An exercise bench jacks up its user with a leg that rolls on two wheels along the base. This part is the surface they roll on.

Measured from the front foot tube's axis (x) and from the floor:
- It joins two frame tubes, 11.6 to 62.4 mm above the floor. Their inner faces are 76.4 mm apart at x = 200 and 157.2 mm at x = 900, in a straight taper about the midline.
- The running surface lies 16.4 mm above the floor.
- The wheels are 24 mm wide, centred 12.9 mm either side of the midline, and touch between x = 319 and 646.
- At rest a rubber bumper, 28 × 40 mm, lands at x = 645.
- Both wheels together press with up to 3.2 kN, most at x = 319; 1.5 times that without yield.
- Free length: x = 100 to 1200.
- Dry indoor use; 20,000 a year.

The part has to be a flat bridge between two tubes that spread apart, so a plain trapezoid of plate does the job: blanked in one stroke and welded along both edges.

It runs from x = 270 to 728. That covers the wheels' path and the bumper and leaves plate beyond each, so no load stands on a free end. The width follows the tubes, 84.5 mm at the front and 137.3 mm at the rear.

Thickness comes from the front wheel position, where the span is 90 mm. Each wheel acts 32 mm from its tube: 1600 N × 32 mm = 51 N·m. If 100 mm of length shares it, 4.76 mm plate sees 51,000 / (100 × 4.76² / 6) = 135 MPa. In S355 that keeps well over 1.5, even with the edges counted as hinged. At this thickness the underside is also flush with the tubes, 11.6 mm off the floor. The corners are rounded by 3 mm.

The part in FreeCAD (millimetres):

```python
"""Track. x = 0 is the front foot tube's axis; z = 0 is the plate's underside, 11.6 mm above the floor."""

import math
import FreeCAD as App
import Part
from FreeCAD import Vector

INCH = 25.4
PLATE = 4.76
BASE_TUBE = (0.625 * INCH, 2 * INCH, 2.1, 3)
POST_TUBE = (2.25 * INCH, 2 * INCH, 1.9, 3)
BASE_SPLAY = 3.3
BASE_Y = POST_TUBE[0] / 2 + BASE_TUBE[0] / 2 - 1.87
TRACK_X = (270, 728)


def cos(a):
    return math.cos(math.radians(a))


def tan(a):
    return math.tan(math.radians(a))


half = [BASE_Y + x * tan(BASE_SPLAY) - BASE_TUBE[0] / 2 / cos(BASE_SPLAY) for x in TRACK_X]

outline = Part.makePolygon([
    Vector(TRACK_X[0], -half[0], 0),
    Vector(TRACK_X[1], -half[1], 0),
    Vector(TRACK_X[1], half[1], 0),
    Vector(TRACK_X[0], half[0], 0),
    Vector(TRACK_X[0], -half[0], 0),
])
plate = Part.Face(outline).extrude(Vector(0, 0, PLATE))
corners = [e for e in plate.Edges if e.BoundBox.ZLength > PLATE / 2]
result = plate.makeFillet(3, corners)

Part.show(result)
```
